One eccentric must flap a toy fish's two side fins about 13° each way and swing its tail about 15°; this part carries the motion. With x from the nose, y from the middle plane and z from the floor, the eccentric is 9.4 mm across, with a 2.5 mm throw about (67.5, −9), at 87 rpm. At mid stroke the fins' 2.8 mm pins stand at (54.5, ±15.8) on 11 mm levers pivoted at (52, ±26.5). The tail's 2.8 mm pin stands at (142.8, 6.8), 9.2 mm from its spindle at (149, 0), whose corners reach 2.2 mm out. Fixed 5 mm posts at (58.5, 7) and (133.6, 0) may guide the part, and a 4 mm shaft turns at (54.7, −10.4). Height is limited to z 45.5 to 47.7. An overload clutch limits the force to 10 N at mid stroke. No grease; 200,000 a year.

All pins lie at one height, so a single flat plate can reach them. It is 1.8 mm thick in the 2.2 mm room, about 97 mm long and 40 wide. Moulded acetal slides dry on the posts, and a flat plate needs only a simple mould.

The eccentric works in a crosswise slot 9.7 mm wide. The slot lets the sideways throw pass and takes only the 2.5 mm fore and aft. Two lengthwise slots, 5.3 mm wide, run on the posts and keep the plate straight.

The fin pins move sideways by about 1.2 mm as their levers swing, so their 3 mm slots allow 2 mm. The tail's slot is slanted by 20° and closed at both ends. It gives 15° one way and 17° the other.

The rear end is cut away round the tail's spindle and clears its corners by 0.25 mm at full stroke. The slot for the turning shaft opens through the front edge.

CAD program (FreeCAD, mm):

```python
"""Link."""

import math
import FreeCAD as App
import Part
from FreeCAD import Vector

PLAY = 0.3  # running play on a diameter
BOSS_D = 5.0
TAIL_X = 149
FIN_PIVOT = (52, 26.5)
FIN_ANGLE = 13
FIN_LEVER = 11
TURRET_X = 48
REAR_POST_X = 133.6
FINE, MESH_IN = 0.5, 0.1  # gears in two plain bearings stand that much closer than their pitch circles, since the teeth push them apart
SMALL_T = 12
OUTPUT_T = 38
TOP_PINION_T = 16
CAM_WHEEL_T = 36
OUTPUT_D = 4
LINK_Z = 45.6
LINK_T = 1.8
CARRIER_POSTS = [(58.5, 7), (45.4, -6)]
THROW, CAM_D, LINK_PIN_D = 2.5, 9.4, 2.8  # at mid stroke the clutch passes 10 N to the link, which bears 50
TAIL_LEVER, TAIL_LEVER_ANGLE, TAIL_SLOT_ANGLE = 9.2, 48, 20
TAIL_SLOT, LINK_EYE_Y, SPINDLE_R = (-2.4, 1.6), 10.75, 2.2  # ends of the closed slot from the pin, edge of its eye, corners of the spindle
COARSE = 1.0
CROWN_T = 18
BIG_AT = (67.5, 76)


def step(at, length, angle):
    return at[0] + length * math.cos(math.radians(angle)), at[1] + length * math.sin(math.radians(angle))


def bearing(a, b):
    return math.degrees(math.atan2(b[1] - a[1], b[0] - a[0]))


def apex(a, ra, b, rb, side):
    """The place ra from a and rb from b, on that side of the line between them."""
    d = math.dist(a, b)
    return step(a, ra, bearing(a, b) + side * math.degrees(math.acos((ra * ra + d * d - rb * rb) / (2 * ra * d))))


def centres(teeth, other_teeth):
    return FINE * (teeth + other_teeth) / 2 - MESH_IN


TURRET_AT = (TURRET_X, 0)
CAM_AT = (BIG_AT[0], -COARSE * CROWN_T / 2)
OUTPUT_AT = apex(TURRET_AT, centres(SMALL_T, OUTPUT_T), CAM_AT, centres(TOP_PINION_T, CAM_WHEEL_T), -1)
FIN_PIN = step(FIN_PIVOT, FIN_LEVER, FIN_ANGLE - 90)
TAIL_PIN = step((TAIL_X, 0), TAIL_LEVER, 180 - TAIL_LEVER_ANGLE)


def outline(corners):
    """A face from corners (u, v) or (u, v, radius)."""
    points = [Vector(c[0], c[1], LINK_Z) for c in corners]
    bends = []  # start, middle and end of the arc at each corner
    for i, c in enumerate(corners):
        p = points[i]
        if len(c) < 3:
            bends.append((p, p, p))
            continue
        r = c[2]
        back = (points[i - 1] - p).normalize()
        ahead = (points[(i + 1) % len(points)] - p).normalize()
        half = back.getAngle(ahead) / 2
        reach = r / math.tan(half)
        inward = (back + ahead).normalize()
        bends.append((p + back * reach, p + inward * (r / math.sin(half) - r), p + ahead * reach))
    edges = []
    for i, (start, middle, end) in enumerate(bends):
        edges.append(Part.LineSegment(bends[i - 1][2], start).toShape())
        if len(corners[i]) > 2:
            edges.append(Part.Arc(start, middle, end).toShape())
    return Part.Face(Part.Wire(edges))


def slot(at, length, width, angle=0):
    """A cutter for a round-ended slot, its length taken between the end centres."""
    along = Vector(*step((0, 0), 1, angle), 0)
    side = Vector(-along.y, along.x, 0) * (width / 2)
    middle = Vector(at[0], at[1], LINK_Z - 1)
    a, b = middle - along * (length / 2), middle + along * (length / 2)
    wire = Part.Wire([
        Part.LineSegment(a - side, b - side).toShape(),
        Part.Arc(b - side, b + along * (width / 2), b + side).toShape(),
        Part.LineSegment(b + side, a + side).toShape(),
        Part.Arc(a + side, a - along * (width / 2), a - side).toShape(),
    ])
    return Part.Face(wire).extrude(Vector(0, 0, LINK_T + 2))


def make_link():
    """The flat slide that the eccentric moves fore and aft."""
    (fx, fy), (cx, cy), tx = FIN_PIN, CAM_AT, TAIL_PIN[0]
    front, yoke = fx - 3.7, cx + CAM_D / 2 + 2.6
    slot_way, relief = 90 + TAIL_SLOT_ANGLE, SPINDLE_R + 0.25
    rear = TAIL_X - THROW - relief
    eye = [(rear, -2, 1), (rear, relief, relief - 0.05), (tx + 5.5, relief, 1.2), (tx + 2.5, LINK_EYE_Y, 2.4), (tx - 9, LINK_EYE_Y), (tx - 12, 8.6)]
    face = outline([(front, -20, 1.5), (yoke, -20, 3), (yoke, -7, 1), (yoke + 4, -5.2), (REAR_POST_X + 7.3, -5.2, 2), *eye,
                    (yoke, 8.6, 2), (cx - 1, 13, 2), (fx + 4, 20, 1.5), (front, 20, 1.5)])
    link = face.extrude(Vector(0, 0, LINK_T))
    slots = [slot((cx, cy), 2 * THROW + 1, CAM_D + PLAY, 90)]
    for at in (fx, fy + 0.3), (fx, -fy - 0.3):
        slots.append(slot(at, 2, LINK_PIN_D + 0.2, 90))
    for at in CARRIER_POSTS[0], (REAR_POST_X, 0):
        slots.append(slot(at, 2 * THROW + 0.4, BOSS_D + PLAY))
    slots.append(slot((OUTPUT_AT[0] - 2, OUTPUT_AT[1]), 2 * THROW + 4, OUTPUT_D + PLAY))
    slots.append(slot(step(TAIL_PIN, sum(TAIL_SLOT) / 2, slot_way), TAIL_SLOT[1] - TAIL_SLOT[0], LINK_PIN_D + 0.2, slot_way))
    for cutter in slots:
        link = link.cut(cutter)
    return link


result = make_link()
Part.show(result)
```
